Four equal struts carry the vehicle's tail from the last frame ring; design one, 48 a year. They stand on a circle of 160 mm radius about the hull's axis, at 45 degrees to the vertical. From the ring's rear face to the tail bulkhead's front face is 547 mm.

The ring is 36 mm thick, in aluminium, and you can only reach its rear face, because a pressure housing covers the other. The bulkhead is 15 mm thick and open from behind, where nothing may stand proud.

The tail weighs up to 60 kg with the water still in it, centred 155 mm behind the bulkhead's front face. A snatch on the crane triples that. Foam blocks clip round the struts, so keep the surface round and smooth. It lives in sea water, next to other aluminium.

A snatch puts 60 × 9.81 × 3 / 4 = 441 N of side load on each strut. Held at both ends, it bends with 441 × 547 / 2 = 121 N m. A 28 mm bar of 6061 sees 56 MPa at the root. It is bar stock size, so only the ends are turned.

As the ring can only be reached from behind, the strut has its own M16 stud, 28 mm long, and a broad shoulder. Tightened with 40 N m, the stud pulls with about 12.5 kN, and the tail's leverage takes up to 1.7 kN of that from the upper struts. The bending then shifts the contact by 121 / 10.8 = 11.2 mm, just inside the shoulder's 13.5 mm, so the joint holds with little in hand. Beyond (13.5² + 8²) / (4 × 13.5) = 4.6 mm the shoulder lifts on one side, so a snatch bends the stud too.

A spanner flat would spoil the round surface, so a tommy bar goes through an 8 mm hole 40 mm from the shoulder. That section sees under 100 MPa at worst. The weakest is the relief at the stud's root, 13 mm across: the 12.5 kN put 94 MPa on it, and about 124 MPa with the twist of tightening. 6061-T6 yields at 240 MPa, so the relief can take (240 - 94) × 216 mm³ = 31 N m of a snatch's 121 N m, and the shoulder has to carry the rest. The far end has an M12 thread for a countersunk screw through the bulkhead.

The part in CadQuery (millimetres):

```python
"""Tail strut."""

import cadquery as cq

tail_start = 2630
frame_thick = 36
strut_d = 28
strut_m = 16
strut_stud = 28
tail_bulkhead_y = 3195
PITCH = {3: 0.5, 4: 0.7, 5: 0.8, 6: 1, 8: 1.25, 10: 1.5, 12: 1.75, 16: 2}

tail_strut_length = tail_bulkhead_y - (tail_start + frame_thick / 2)
stud_relief = (6.5, -4, 4)  # radius, from, width


def strut_outside(span, edge=0.5, first=1.5):
    """One side of the turned bar as (r, z), with its stud relief and chamfers."""
    r, stud_r = strut_d / 2, strut_m / 2
    relief_r, relief_z, relief_width = stud_relief
    return [
        (0, -strut_stud),
        (stud_r - first, -strut_stud),
        (stud_r, -strut_stud + first),
        (stud_r, relief_z),
        (relief_r, relief_z),
        (relief_r, relief_z + relief_width),
        (r - edge, 0),
        (r, edge),
        (r, span - edge),
        (r - edge, span),
        (0, span),
    ]


def strut(span):
    """A tommy bar tightens it in its ring with 40 N m."""
    m, depth = 12, 24
    pitch = PITCH[m]
    tommy_hole = cq.Workplane("XZ", origin=(0, 0, 40)).circle(8 / 2).extrude(strut_d, both=True)
    return (
        cq.Workplane("XZ")
        .polyline(strut_outside(span))
        .close()
        .revolve(360, (0, 0, 0), (0, 1, 0))
        .faces(">Z")
        .workplane(origin=(0, 0, span))
        .cboreHole(round(m - pitch + 0.001, 1), m, depth, depth + 3 * pitch)
        .cut(tommy_hole)
    )


result = strut(tail_strut_length)
```
